The cross members of a robot's welded frame are too thin to hold a screw thread. Six identical threaded seats are needed on top of them: two carry rubber mounts under an electronics tray, four carry a folded equipment plate.
- Cross member: square box 30 × 30, wall 2.5, outer corner radius 4. Under each seat it has an 8 mm hole in line with the screw.
- Fasteners: M6, reaching up to 10 mm below the seat's top.
- A rubber mount has a round foot of 20 mm that must rest fully on the seat.
- Load: 60 N in any direction, plus tightening.
- Outdoors, with road salt.
- 120 a year.

An M6 thread in the 2.5 mm wall would have two and a half turns. A welded plate 6 mm thick gives six, a full diameter of thread, and the screw's tip runs on into the 8 mm hole below.

The plate is S235, laser-cut. Its width of 22 mm is just the flat on top of the cross member, 30 less two 4 mm corners, so it lies down without rocking. Its length is 21 mm, from 10 mm on one side of the thread to 11 on the other, and the mount's 20 mm foot is supported all round. The two corners at one end are rounded by 3 mm.

The thread is drilled and tapped after welding, so neither heat nor spatter spoils it.

The part in CadQuery (millimetres):

```python
"""Mount tab."""

import cadquery as cq

TAB_T = 6

result = (
    cq.Workplane("XY")
    .box(22, 21, TAB_T, centered=(True, False, False))
    .translate((0, -10, 0))
    .edges("|Z and <Y")
    .fillet(3)
    .cut(cq.Workplane("XY").circle(6 / 2).extrude(TAB_T))
)
```
